A small four-stroke engine breathes through a chamber under the roof of its valve cover. This part closes the chamber from below and carries the reed that lets gas out and shuts as the piston rises.

- Datum: midway between two M4 threads in the chamber's rim, 38 mm apart across it. x points to the outlet.
- The chamber's opening runs from x = -34 to 20 mm and is 28 mm wide. Its rim is at least 2.5 mm wide.
- The reed lies inside the chamber. Its tongue is 10 mm wide and ends at x = -30.5 mm; two 2 mm rivets hold it at x = -1 mm, 8 mm apart. Gas enters under it at x = -25 mm.
- A baffle stands at x = 8 mm. Oil caught beyond it must run back.
- Rockers pass 2 mm below the rim. The cover's walls leave room from x = -47 to 25 mm, 54 mm wide.
- Hot oil mist, 80 pulses a second.
- 30,000 a year.

The reed seals straight on this part, so it has to be flat and free of burrs. A plain plate does that. I blank it from 0.76 mm galvanised sheet in a compound die, which cuts outline and holes in one stroke, and tumble it, because a burr round the port would hold the reed open.

The port is 7 mm wide, which leaves the 10 mm reed a seat of 1.5 mm on each side. Two 2.1 mm holes take its rivets.

Beyond the baffle a 1.2 mm hole returns the oil. It has only 3% of the port's area, so little gas gets round the reed through it.

The plate measures 59.5 by 48 mm. Lengthwise it covers at least 2.5 mm of the rim at each end. Across, it reaches 24 mm from the middle, so that the 8 mm screw heads, centred at 19 mm, lie wholly on it. At 0.76 mm it stays above the rockers.

The part in OpenSCAD (millimetres):

```openscad
// Breather plate. The origin lies 14 mm from the brief's datum, toward the outlet, on the plate's lower face.

$fn = 96;

CLEAR_4 = 4.5;  // clearance hole for an M4 screw
SIDES = [1, -1];
BREATHER = [-48, -14, 6, 14];
BREATHER_T = 0.76;
BREATHER_SCREWS = [for (s = SIDES) [-14, s * 19]];
REED_RIVET = [-15, 0];
REED_PORT = [-39, 0];
reed_rivets = [for (s = SIDES) REED_RIVET + [0, s * 4]];

eps = 0.01;

x0 = BREATHER[0];
x1 = BREATHER[2];
y = BREATHER[3];

module oblong(u0, v0, u1, v1, r) {
    offset(r = r)
        translate([u0 + r, v0 + r])
            square([u1 - u0 - 2 * r, v1 - v0 - 2 * r]);
}

module holes(d, spots) {
    for (at = spots)
        translate([at[0], at[1], -eps])
            cylinder(d = d, h = BREATHER_T + 2 * eps);
}

difference() {
    linear_extrude(height = BREATHER_T)
        oblong(x0 - 2.5, -y - 10, x1 + 3, y + 10, 6);

    holes(CLEAR_4, BREATHER_SCREWS);
    holes(7, [REED_PORT]);
    holes(2.1, reed_rivets);
    holes(1.2, [[x1 - 4, 0]]);  // lets the oil run back
}
```
